Renters will shove a 5 kg battery into this robot without looking, and its plug must still meet. Design the tray that receives it; 800 a year.

Datum: x from the centreline, y rearward from the drive axle, heights from the ground.
- Four M4 standoffs, tops at 76.35: (±45, 290) and (±45, 414)
- Battery: 160 wide, from y 203 to 444, on two runners 3 deep at x ±66. Its nose tapers 4 each side over 16.
- Socket at the front: nose 36 × 14, centred 37.4 above the runners' underside, M3 threads at x ±26. It mounts on a wall whose front face is at y 198.7.
- Shell sill at the rear: top at 75, behind y 445
- The battery's latch drops between y 436 and 445, 16 wide, down to 71

Frame parts stand outside x ±100; lifting posts reach in to x ±91 between y 231 and 259.

Guiding a blind plug takes a floor, two sides and an end wall in fixed relation, which one folded sheet gives. It is 2.28 mm S235, laser cut, bent and zinc plated, since the battery would scrape paint off.

The side walls stand 161 mm apart, half a millimetre clear of the battery on each side, and 34 mm high. Their rear ends flare outward at 20 degrees to catch a crooked battery. The rear lip bends down at 20 degrees and ends just below the sill, so the runners ride up instead of hitting an edge. A 32 mm notch in the lip lets the latch drop.

The end wall is 120 mm wide and 58 mm high, with a 36.6 × 14.6 mm window for the socket. Because it belongs to the same sheet as the guides, plug and battery line up whatever the standoffs do. Low screw heads on the standoffs fit under the battery, between its 3 mm runners.

The model, in CadQuery:

```python
"""Battery tray. x and y are the robot's; the floor's underside is drawn at z = 0, and lies 76.35 above the ground."""

import cadquery as cq

SIDES = (1, -1)  # left, right
CLEAR = {3: 3.4, 4: 4.5, 5: 5.5, 6: 6.6, 8: 9}  # clearance holes
square_of = lambda w, h=None, x=0, y=0: [(x + a * w / 2, y + b * (h or w) / 2) for a in SIDES for b in SIDES]
PAN_Z = 25
PAN_T = 6.35
FLOOR = PAN_Z + PAN_T
BEND_R = 4
BAY_POST_H, BAY_T, BAY_Y, BAY_SIDE, BAY_END, BAY_PLAY = 45, 2.28, (205, 426), 30, 54, 0.5
BAY_LIP, BAY_FLARE, BAY_LEAD = 12, 18, 20  # the lip runs down to the shell's sill and the walls flare, both at this angle
BAY_POSTS = square_of(90, 124, 0, 352)
BAY_Z = FLOOR + BAY_POST_H + BAY_T
BATTERY_W = 160
PLUG = (36, 14)
PLUG_Z = 116
LATCH = (16, 6)


def flange(leg, width, angle, root):
    """A flange bent up (or down, if the angle is negative) from a sheet's edge; leg: its flat part; root: the location of that edge, with y outward."""
    z, turn = (BAY_T + BEND_R, 1) if angle > 0 else (-BEND_R, -1)
    bend = cq.Workplane("XZ").moveTo(0, BAY_T / 2).rect(width, BAY_T).revolve(abs(angle), (0, z), (turn, z))
    bent = bend.union(leg.rotate((0, 0, z), (turn, 0, z), abs(angle)))
    return cq.Workplane(obj=bent.val().moved(root))


def edge_at(x, y, turn=0):
    return cq.Location((x, y, 0), (0, 0, 1), turn)


def plate(width, height):
    """A flat leg, standing on the x axis."""
    return cq.Workplane("XY").box(width, height, BAY_T, centered=(True, False, False))


PLUG_SCREWS = [(s * (PLUG[0] / 2 + 8), PLUG_Z) for s in SIDES]

(y0, y1), w = BAY_Y, BATTERY_W / 2 + BAY_PLAY - BEND_R
floor = (
    cq.Workplane("XY")
    .moveTo(0, (y0 + y1) / 2)
    .rect(2 * w, y1 - y0)
    .pushPoints(BAY_POSTS)
    .circle(CLEAR[4] / 2)
    .extrude(BAY_T)
)

half = [(w, 0), (w, BAY_LIP), (LATCH[0], BAY_LIP), (LATCH[0], BAY_LIP / 2)]  # notched for the latch
lip = (
    cq.Workplane("XY")
    .polyline(half + [(-x, y) for x, y in reversed(half)])
    .close()
    .extrude(BAY_T)
    .edges("|Z and (not <Y)")
    .fillet(2)
)
result = floor.union(flange(lip, 2 * w, -BAY_LEAD, edge_at(0, y1)))

length, high = y1 - y0 - 16, BAY_SIDE - 4
flare = plate(high, BAY_FLARE).edges("|Z and >Y").fillet(4)
for s in SIDES:
    wall = plate(length, BAY_SIDE).edges("|Z and >Y and " + (">X" if s > 0 else "<X")).fillet(10)
    wall = wall.union(flange(flare, high, -BAY_LEAD, edge_at(-s * length / 2, BAY_SIDE - high / 2, 90 * s)))
    result = result.union(flange(wall, length, 90, edge_at(s * w, (y0 + y1) / 2, -90 * s)))

plug = (
    cq.Workplane("XY", origin=(0, PLUG_Z - BAY_Z - BEND_R, 0))
    .rect(PLUG[0] + 0.6, PLUG[1] + 0.6)
    .extrude(BAY_T)
    .edges("|Z")
    .fillet(1)
)
screws = (
    cq.Workplane("XY")
    .pushPoints([(x, z - BAY_Z - BEND_R) for x, z in PLUG_SCREWS])
    .circle(CLEAR[3] / 2)
    .extrude(BAY_T)
)
end = plate(120, BAY_END).edges("|Z and >Y").fillet(10).cut(plug).cut(screws)
result = result.union(flange(end, 120, 90, edge_at(0, y0, 180)))
```
